Inside the soldering iron's metal holder, something has to keep the lead centred and off the metal. The lead is 5 mm thick and carries 24 V to the heater, plus thermocouple wires and an earth.

The holder's bore is 22 mm, and runs 80 mm from an inner shoulder to the open top. Measured from that shoulder, two M4 set screws come in through the holder's wall at 28 mm, 80 degrees apart, and should keep the part in place. At the top, a silicone strain relief with a 9.4 mm spigot, 8 mm long, is pressed into it. The heater is fixed to the holder below the shoulder and doesn't touch this part; allow 100 C for the holder itself. We need 300 a year.

Two set screws press on this part while it is warm, which rules out soft plastics: they would creep and let it turn. Phenolic laminate insulates, stays hard at 100 C and comes as tube, so it only needs turning.

The outside is 21.9 mm, an easy slide in the 22 mm bore. It fills the bore's full 80 mm, so the lead meets no bare metal above the shoulder, which also sets the depth. The bore is 9 mm: wide enough to thread the 5 mm lead with its separate wires, and 0.4 mm under the strain relief's spigot, which is thus gripped.

That leaves a wall of 6.45 mm under the screws, stiff enough not to close on the lead. A 1 mm chamfer goes round the outer top edge. There are no threads or cross holes, where laminate would split.

The part in CadQuery (millimetres):

```python
"""Insulator. Lines the holder round the lead; it touches nothing hotter than the holder.

The origin is at the soldering iron's tip: the holder's shoulder is at z = 100, its open top at z = 180.
"""

import cadquery as cq

HOLDER_Z = (88, 180)
HOLDER_BORE = 22
LINER_Z = 100

low, top, r = LINER_Z, HOLDER_Z[1], HOLDER_BORE / 2 - 0.05
insulator = (
    cq.Workplane("XZ")
    .polyline([(4.5, low), (r, low), (r, top - 1), (r - 1, top), (4.5, top)])
    .close()
    .revolve(360, (0, 0), (0, 1))
)

result = insulator
```
